On one side of a camera, this fixed trunnion carries the tilting head and lets a visor's drive spindle turn through its middle. Distances run outward from the head's mid-plane along the tilt axis. The head's wall, bored to 24.3 mm, swings between 32.3 and 34.3 mm; the supporting cheek has a 24.2 mm socket from 35 to 37.8 mm with a 9 mm wide key of two ribs at the bottom, reaching in to 7.3 mm from the axis, a 12.8 mm hole beyond, and two 2 mm screws 8.7 mm either side of the axis, whose tips reach in to 32.9 mm. The 9.6 mm spindle has an 11.4 mm collar ending at 33.4 mm, its coupling turns within 13 mm diameter inboard of 32.1 mm, and the visor's inner face runs at 40.2 mm. It bears 15 N downward and any squeeze on the visor's pivots, dry, at up to about 60 °C; the yearly need is 20,000.

Two things slide here without oil, the head outside and the spindle inside, so the bush is acetal. As one moulding it keeps both bearings on one axis.

The 24 mm journal sees 15 N over 24 x 2 mm, or 0.3 MPa. A flange of 14.5 mm radius inside the head, with its like on the opposite trunnion, keeps it centred sideways, with 0.3 mm of running play. The journal is a cup with a wall of about 1.5 mm, which leaves room for the coupling.

The spindle runs in a central tube from 33.7 to 39.85 mm. Its bore of 9.9 mm narrows slightly outward for draft, as the spindle does, so the play stays near 0.3 mm. One core pin forms the whole bore.

The nose ends 0.35 mm short of the visor: free in normal use, but a squeeze lands on it and goes through the two screws into the cheek. Two bosses take these screws. The key slot leans 3° so that the mould's halves can shut on each other there.

The part in CadQuery (millimetres):

```python
"""Visor bush. Left trunnion: the visor's spindle runs through it"""

import math
import cadquery as cq

DRAFT = 1.0
SHUT_OFF = 3  # lean of a window's edges where the mould's halves shut on each other
SMALL_PILOT = 1.6
CHEEK_IN = 34.9
CHEEK_OUT = 39.4
CHEEK_WALL = 1.6
JOURNAL_D, NOSE_D, BUSH_FLANGE_R = 24, 12.6, 14.5
BUSH_IN = 30.4
NOSE_END = 39.85
KEY_W = 9
RUNNING_PLAY = 0.3
BUSH_SCREWS = [(-8.7, 0), (8.7, 0)]
BUSH_BOSS_END = 32.2
COLLAR_END = 33.4
FLAT_X = 34.3
FLAT_DRAFT = 0.7
SHELL_WALL = 2.0
SPINDLE_D = 9.6


def tan(degrees):
    return math.tan(math.radians(degrees))


def about_x(y=0, z=0):
    """Plane of a profile (radius, x) that turns about an axis from side to side."""
    return cq.Plane((0, y, z), (0, 0, 1), (0, 1, 0))


def turn(profile, y=0, z=0):
    """Revolves a profile (radius, x) about the axis through this place."""
    return cq.Workplane(about_x(y, z)).polyline(profile).close().revolve(360, (0, 0), (0, 1))


def peg(diameter, tip, root, draft=DRAFT):
    """Profile of a boss or pocket that has this diameter at its tip and widens toward its root."""
    return [(0, tip), (diameter / 2, tip), (diameter / 2 + abs(root - tip) * tan(draft), root), (0, root)]


def pilot(diameter, mouth, end):
    """Profile of a drafted pilot hole for a thread-forming screw, which has this diameter 3 mm down."""
    way = math.copysign(1, end - mouth)
    radius = lambda depth: diameter / 2 + (3 - depth) * tan(0.55)
    return [(0, mouth), (radius(0) + 0.3, mouth), (radius(0.3), mouth + 0.3 * way), (radius(abs(end - mouth)), end), (0, end)]


def key_slot():
    """Takes the cheek's two ribs, and widens toward them."""
    width, height = KEY_W + 0.2, 14 - 6.7
    depth = CHEEK_OUT - CHEEK_WALL - CHEEK_IN
    spread = 2 * depth * tan(SHUT_OFF)
    return (
        cq.Workplane("YZ", origin=(CHEEK_IN, 0, -(14 + 6.7) / 2))
        .rect(width, height)
        .workplane(offset=depth)
        .rect(width + spread, height + spread)
        .loft()
    )


def bush_cup():
    """The bush without its central tube and bore: flange, journal, screw bosses, the slot that keys it in the cheek, and the nose that takes a squeeze on the visor's pivot."""
    journal, top, nose = JOURNAL_D / 2, CHEEK_OUT - CHEEK_WALL, NOSE_END
    flange = FLAT_X - SHELL_WALL - BUSH_FLANGE_R * tan(FLAT_DRAFT) - RUNNING_PLAY
    cup = turn([(journal - 1.5, BUSH_IN), (BUSH_FLANGE_R, BUSH_IN), (BUSH_FLANGE_R, flange), (journal, flange), (journal, CHEEK_IN), (journal - 0.05, top - 0.4), (journal - 0.45, top),
                (NOSE_D / 2, top), (NOSE_D / 2, nose - 0.3), (NOSE_D / 2 - 0.3, nose), (0, nose), (0, top - 1.5), (journal - 1.6, top - 1.5)])
    for y, z in BUSH_SCREWS:
        cup = cup.union(turn(peg(5.2, BUSH_BOSS_END, top - 1.5), y, z))
        cup = cup.cut(turn(pilot(SMALL_PILOT, top, BUSH_BOSS_END), y, z))
    return cup.cut(key_slot())


start = COLLAR_END + RUNNING_PLAY
inner = (SPINDLE_D + RUNNING_PLAY) / 2
tube = turn(peg(NOSE_D + 0.4, start, CHEEK_OUT - 2, 0.6))
bore = turn([(0, start), (inner + 0.3, start), (inner, start + 0.3), (inner - 0.07, NOSE_END), (0, NOSE_END)])

result = bush_cup().union(tube).cut(bore)
```
